Behind this cover, in the sloping back of a robot's base, sits the circuit board that counts the motors' turns. The board should come off together with the cover, for changing its batteries.

Take the centre of the opening as datum, X across and Y up the slope, in mm. The opening is 290 × 88 in a flat milled face 135 high. Eight M5 threads surround it at X ±52.5 and ±157.5, Y ±53, and a rubber gasket lies between. Cable sockets stand on both sides, from X ±223 outward. The board, 220 × 80, is centred at X −25 and hangs on six M3 standoffs at X −130, −25 and 80, Y ±35. An air hose union with M12 thread passes through at X 110, Y 0.

Expect tugs of 50 N on the hose, dust and splashed water. Quantity: 100 a year.

Everything here lies in one plane, so a flat laser-cut sheet is enough. I use 1.9 mm S235, painted against splashes.

At 330 × 124 mm the cover overlaps the opening by 20 mm at the ends and 18 mm above and below. That gives the gasket a broad land, with the screw rows along its middle. It leaves 58 mm to the sockets on each side. The corners have a radius of 8 mm.

The eight screw holes are 5.5 mm, six of 3.4 mm take the board's screws, and one of 12.5 mm takes the hose union. The union's centre is 25 mm beyond the board's end, so its nut can be turned with the board in place. All the holes are cut with the outline, which keeps board and screws in register without a jig.

CAD program (CadQuery, mm):

```python
"""Tail cover."""

import cadquery as cq

CLEAR = {3: 3.4, 4: 4.5, 5: 5.5, 6: 6.6, 8: 9, 10: 11, 12: 13.5, 16: 18}

TAIL_COVER = (330, 124)
TAIL_SHEET = 1.9
TAIL_SCREWS = [(105 * (k - 1.5), y) for k in range(4) for y in (-53, 53)]
BOARD_AT = (-25, 0)
BOARD_SCREWS = [(x, y) for x in (-105, 0, 105) for y in (-35, 35)]
AIR_INLET = (110, 0)

posts = [(BOARD_AT[0] + x, y) for x, y in BOARD_SCREWS]

result = (
    cq.Workplane("XY")
    .box(*TAIL_COVER, TAIL_SHEET, centered=(True, True, False))
    .edges("|Z")
    .fillet(8)
    .faces(">Z")
    .workplane(origin=(0, 0, 0))
    .pushPoints(TAIL_SCREWS)
    .hole(CLEAR[5])
    .pushPoints(posts)
    .hole(CLEAR[3])
    .pushPoints([AIR_INLET])
    .hole(12.5)
)
```
